A 4.5 kg robot that falls on its front several times a match needs a cover over chest and flanks, three a year, which comes off forward for service. Taking x from the middle, y to the rear from the spine's middle and z up from the waist's bending axis, it is fixed to a beam's top face at z = 122.5 (M2.5 threads at x ±53, y -15) and to two side tabs at x = ±58 (threads at y 16.5, z 7). The beam and the shoulder drives pass out through both flanks within y ±24.6, above z = 61, with a cable splice under each drive, down to z = 57; a sheet behind the flanks stands at y = 22.5; a circuit board 76 wide stands at y = -28, a waist servo reaches forward to y = -43 at z ±20, and foam will fill the gap between servo and cover. The bending axis lies at y = -30, and the waist bends 70° forward about it, over a pelvis whose top is 41 mm below it.

The form is curved in two directions and only three are made, so it is printed in ABS, standing on its top. The shell is 1.2 mm. At the front it thickens downward to 2.4 mm at the hem, where a fall on the chest presses it against the foam and the servo.

The front bulges by 4 mm and turns into the flanks with 11 mm corners, which stiffens the thin wall. In the middle, the front's inner face lies about 60 to 62 mm ahead of the spine's middle at the height of the servo, leaving room for foam. The cover is open behind y = 22, 0.5 mm ahead of the sheet, and each flank is cut away behind y = -25.5 above z = 56, which leaves 0.9 mm to the beam and over 1 mm to the splices. The hem's front edge lies about 40.3 mm from the bending axis, so it swings clear of the pelvis's top, by 0.7 mm at least.

Two tabs lie on the beam under the upper screws. At the sides, 9 mm bosses bridge the gap from the tabs to the wall, so tightening those screws does not pull the flanks in.

The model, in CadQuery:

```python
"""Chest cover."""

import cadquery as cq

SHOULDER_Z = 102  # above the trunk pitch axis
WALL = 2  # of the beam's sheet
M25 = 2.5
FREE = {M25: 2.7}  # clearance holes
MEDIUM_TAIL = 39.3
SPINE_DEEP = 22.5
BEAM_TOP = 122.5
CRADLE_TAB, CRADLE_TAB_SCREW = 58, (16.5, 7)
SHELL = 1.2
CHEST_ROWS = [(-25, 67, -61), (5, 65, -59), (35, 63, -56), (65, 62, -54), (95, 61, -53), (BEAM_TOP + SHELL, 61, -52)]  # z, half width, front
CHEST_STOUT = (1.2, 0.9, 0.6, 0.3, 0, 0)  # what the front wall gains in each row, for falls on the chest
CHEST_REAR, CHEST_CROWN, CHEST_CORNER, CHEST_EDGE = 22, 4, 11, 7
CHEST_HEM = [(-67, -21), (-47, -16.5), (CHEST_REAR + 1, -7)]  # y, z
CHEST_TOP_SCREW = (53, -15)
FAR = 200


def side(x):
    """The plane at x, with y and z as its coordinates; it looks along +x."""
    return cq.Workplane("YZ", origin=(x, 0, 0))


def both(points):
    """The points and their mirror images."""
    return [(s * u, v) for u, v in points for s in (-1, 1)]


def pegs(plane, points, diameter, length):
    return plane.pushPoints(points).circle(diameter / 2).extrude(length)


def chest_body(inset):
    """The chest's outer form, or with an inset the room inside it."""
    rows = []
    for k, (z, half, y) in enumerate(CHEST_ROWS):
        x, y, z = half - inset, y + inset + CHEST_STOUT[k] * bool(inset), z - inset * (k in (0, len(CHEST_ROWS) - 1))
        row = (
            cq.Workplane("XY", origin=(0, 0, z))
            .moveTo(-x, y)
            .threePointArc((0, y - CHEST_CROWN), (x, y))
            .lineTo(x, 2 * CHEST_REAR + inset)
            .lineTo(-x, 2 * CHEST_REAR + inset)
            .close()
        )
        rows.append(row.val().fillet2D(CHEST_CORNER - inset, row.vertices("<Y").vals()))
    body = cq.Workplane(obj=cq.Solid.makeLoft(rows))
    return body.faces(">Z").edges("not >Y").fillet(CHEST_EDGE - inset)


outer, room, seat = chest_body(0), chest_body(SHELL), CHEST_ROWS[1][1] + 0.5
cover = outer.cut(room)

# open behind, and round the shoulders
rear = cq.Workplane(origin=(0, CHEST_REAR, 0)).box(2 * FAR, FAR, 2 * FAR, centered=(True, False, True))
hem = (
    side(0)
    .spline(CHEST_HEM)
    .lineTo(CHEST_HEM[-1][0], -FAR)
    .lineTo(CHEST_HEM[0][0], -FAR)
    .close()
    .extrude(FAR, both=True)
)
shoulders = (
    cq.Workplane(origin=(0, -SPINE_DEEP - WALL - 1, SHOULDER_Z - MEDIUM_TAIL - 7))
    .box(2 * FAR, FAR, FAR, centered=(True, False, False))
    .edges("|X")
    .fillet(6)
)
cover = cover.cut(rear).cut(hem).cut(shoulders)

# tabs on the shoulder beam
beam = cq.Workplane("XY", origin=(0, 0, BEAM_TOP))
tab_front, tab_rear = -30, CHEST_TOP_SCREW[1] + 5
tabs = (
    beam.pushPoints(both([(CHEST_TOP_SCREW[0] - 2.5, (tab_front + tab_rear) / 2)]))
    .rect(9 + 4, tab_rear - tab_front)
    .extrude(SHELL)
    .edges("|Z")
    .fillet(3)
)
cover = cover.union(tabs).cut(pegs(beam, both([CHEST_TOP_SCREW]), FREE[M25], SHELL))

for s in (-1, 1):
    cover = cover.union(pegs(side(s * CRADLE_TAB), [CRADLE_TAB_SCREW], 9, s * (seat - CRADLE_TAB)))
    cover = cover.cut(pegs(side(s * CRADLE_TAB), [CRADLE_TAB_SCREW], FREE[M25], s * 20))

result = cover
```
